Air currents inside a balance's housing disturb its weighing cell. Please design an enclosure for it. Datum: the pan's axis, y to the rear, z from the bench.

The cell is 42 wide across its magnet and stretches from y -9 to 117; its leads run out to x -24. It reaches z 64, except for the pan's post, up to 20 across, on the axis, and two adjusting screws at (±8, 54.5), with heads 5.7 across, that must stay reachable from above. Round the pan's axis, up to y 25, a lift 49 wide works above z 64, so nothing may stand higher there. A bracket in front begins at y -24. The base offers M3 threads at (±33.5, 0) and (±33.5, 110), on bosses at z 21. Ribs on its floor close the gap below the enclosure: up to z 23.5 in front, at y -17.5, and up to z 20 at x ±26.5 and at y 120.5. About ten thin leads leave through the top near y 109. The enclosure carries no load. 3,000 a year.

Since it only has to stop air, thin sheet will do: 1 mm 5052 aluminium, laser cut and bent into a tunnel with feet. The inside is 52 mm wide, which leaves 5 mm on each side of the cell and 2 mm beside the leads.

The roof starts at y 28, behind the lift, with its top at z 67. Ahead of that the side walls stop at z 64 and the top stays open for the lift. Two flaps folded in from the sides close the front and meet with a gap of 0.6 mm; they start at z 24, 0.5 mm above the front rib. A wall folded down from the roof closes the rear. Two 7 mm holes let the adjusting screws through without touching, and a 14 mm hole passes the leads. The feet take M3 screws in 4 mm holes, which gives some play to centre the hood.

The model, in OpenSCAD:

```openscad
// Cell hood. Walls the whole cell in against drafts. Only the roof round the pan post is open, where the lift and its weight work.

$fn = 96;
eps = 0.01;

CORNER_SCREWS = [[-8, 54.5], [8, 54.5]];
SEAT_Z = 21;
HOOD_HALF = 26;
HOOD_Y = [-16, 119];
HOOD_TOP = 67;
HOOD_T = 1;
HOOD_FOOT = 12;
HOOD_ROOF_Y = 28;
HOOD_FLAP_Z = [24, 64];
HOOD_HOLE = [0, 109, 14];  // hole for the leads: x, y, diameter
HOOD_SCREWS = [for (x = [-33.5, 33.5], y = [0, 110]) [x, y]];

front = HOOD_Y[0];
rear = HOOD_Y[1];
low = HOOD_FLAP_Z[0];
high = HOOD_FLAP_Z[1];
t = HOOD_T;
out = HOOD_HALF + t + HOOD_FOOT;
top = HOOD_TOP - t;

function way(a, b) = (b - a) / norm(b - a);
function left(w) = [-w.y, w.x];

// One face of a bent sheet, at distance d to the left of its line of corners.
function face(points, t, radius, d) =
    let (n = len(points) - 1)
    [
        points[0] + d * left(way(points[0], points[1])),
        for (k = [1 : n - 1])
            let (
                a = way(points[k - 1], points[k]),
                b = way(points[k], points[k + 1]),
                turn = sign(cross(a, b)),
                r = radius + (turn > 0 ? t : 0),
                centre = points[k] + (b - a) * r
            )
            for (u = [0 : 360 / $fn : 90])
                centre - turn * (r - turn * d) * (left(a) * cos(u) + left(b) * sin(u)),
        points[n] + d * left(way(points[n - 1], points[n]))
    ];

// A box between pairs of coordinates.
module block(x, y, z) {
    translate([x[0], y[0], z[0]])
        cube([x[1] - x[0], y[1] - y[0], z[1] - z[0]]);
}

// Profile of a sheet of thickness t along a line of corners, to its left, with right-angled bends of that inner radius.
module bent(points, t, radius) {
    other = face(points, t, radius, t);
    polygon(concat(
        face(points, t, radius, 0),
        [for (i = [len(other) - 1 : -1 : 0]) other[i]]
    ));
}

module flap() {
    translate([0, 0, low])
        linear_extrude(high - low)
            bent([[HOOD_HALF, front + 2], [HOOD_HALF, front - t], [0.3, front - t]], t, t);
}

module back() {
    rotate([90, 0, 90])
        linear_extrude(2 * (HOOD_HALF - 2), center = true)
            bent([[rear - 1, top], [rear + t, top], [rear + t, SEAT_Z]], t, t);
}

module hood() {
    difference() {
        translate([0, rear, 0])
            rotate([90, 0, 0])
                linear_extrude(rear - front - 1)
                    bent([
                        [-out, SEAT_Z], [-HOOD_HALF, SEAT_Z], [-HOOD_HALF, top],
                        [HOOD_HALF, top], [HOOD_HALF, SEAT_Z], [out, SEAT_Z]
                    ], t, t);
        block([-out, out], [front, HOOD_ROOF_Y], [high, HOOD_TOP + eps]);
    }

    // two flaps meet in front
    flap();
    mirror([1, 0, 0]) flap();

    back();
    block([-HOOD_HALF - t, HOOD_HALF + t], [rear + t, rear + 2 * t], [SEAT_Z, high]);
}

module hole(p, d) {
    translate([p[0], p[1], SEAT_Z - eps])
        cylinder(d = d, h = HOOD_TOP - SEAT_Z + 2 * eps);
}

difference() {
    hood();
    for (p = HOOD_SCREWS) hole(p, 4);
    for (p = CORNER_SCREWS) hole(p, 7);
    hole(HOOD_HOLE, HOOD_HOLE[2]);
}
```
